Inside a robot's wrist a motor drives the tool through a reducer, and your part carries both on one axis. That axis is the datum.

The motor comes from behind: 60 mm square, with a pilot 50 mm across and 3 mm high, and four M4 screws on a 70 mm circle through its 7 mm flange. The reducer sits in front: 84 mm across, with the same pilot, and six M4 screws, 25 mm long, on a 76 mm circle through its 20 mm case.

The wrist's aluminium mouth is 84 × 88 mm with 7 mm corners. It offers M5 threads at (±34.5, ±36.5) and two 4 mm dowels at (-12, 38) and (12, -38). The outside must not stand past the mouth.

Peak loads are 56 N·m of torque on the axis and 80 N·m of bending. A zero mark is needed on the front, at the edge at (42, 0), in line with those on the forearm and the tool flange. The reducer covers the face there, so the mark must show from the side. Make 400 a year.

One 50 mm bore right through the plate centres both units, so motor and reducer share an axis without any adjustment. Each pilot goes in 3 mm, so a 10 mm plate keeps them 4 mm apart.

The reducer's screws leave only 25 − 20 = 5 mm for their thread. That is short for aluminium but enough in steel, so the plate is C45, milled from flat bar in two set-ups and blackened. The peak torque puts 56 / (6 × 0.038) = 246 N across each of those screws, which friction between the clamped faces carries.

The outline follows the wrist's mouth. Four 5.5 mm holes in the corners take the M5 screws, clear of the round reducer. The dowel holes are reamed to 4.05 mm, so the plate slips over two fixed dowels and still returns to its place after service. A groove 2 mm wide and deep at the edge is the zero mark.

The part in CadQuery (millimetres):

```python
"""J6 plate."""

import cadquery as cq

CLEARANCE = {3: 3.4, 4: 4.5, 5: 5.5, 6: 6.6, 8: 9, 10: 11, 12: 13.5, 16: 18}
LEAD_IN = 0.5
DOWEL_SLIP = 0.05  # a plate is reamed so much over the pair of dowels that stand in its casting
MARK_WIDTH, MARK_DEPTH = 2, 2  # zero marks: two grooves stand in line across each joint when it is at 0

MOTOR_PILOT, MOTOR_CIRCLE = 50, 70
BODY_WIDTH, BODY_HEIGHT, BODY_RADIUS = 84, 88, 7
J6_PLATE_THICK, J6_DOWELS = 10, [(-12, 38), (12, -38)]
UNIT_CIRCLE = 76
MARK_NEAR, MARK_FAR = 41, 44

piece = (
    cq.Workplane("XY")
    .box(BODY_WIDTH, BODY_HEIGHT, J6_PLATE_THICK, centered=(True, True, False))
    .edges("|Z")
    .fillet(BODY_RADIUS)
)

# The motor's pilot seat, with a lead-in chamfer
piece = (
    piece.faces(">Z")
    .workplane(origin=(0, 0, 0))
    .hole(MOTOR_PILOT)
    .faces(">Z")
    .edges(cq.selectors.RadiusNthSelector(-1))
    .chamfer(LEAD_IN)
)

# Plate screws, motor screws, unit screws and dowels
piece = (
    piece.faces(">Z")
    .workplane(origin=(0, 0, 0))
    .rarray(69, 73, 2, 2)
    .hole(CLEARANCE[5])
    .polarArray(MOTOR_CIRCLE / 2, 45, 360, 4)
    .hole(4)
    .polarArray(UNIT_CIRCLE / 2, 150, 360, 6)
    .hole(4)
    .pushPoints(J6_DOWELS)
    .hole(4 + DOWEL_SLIP)
)

# Zero mark
piece = (
    piece.faces(">Z")
    .workplane(origin=(0, 0, 0))
    .pushPoints([((MARK_NEAR + MARK_FAR) / 2, 0)])
    .slot2D(MARK_FAR - MARK_NEAR + MARK_WIDTH, MARK_WIDTH)
    .cutBlind(-MARK_DEPTH)
)

result = piece
```
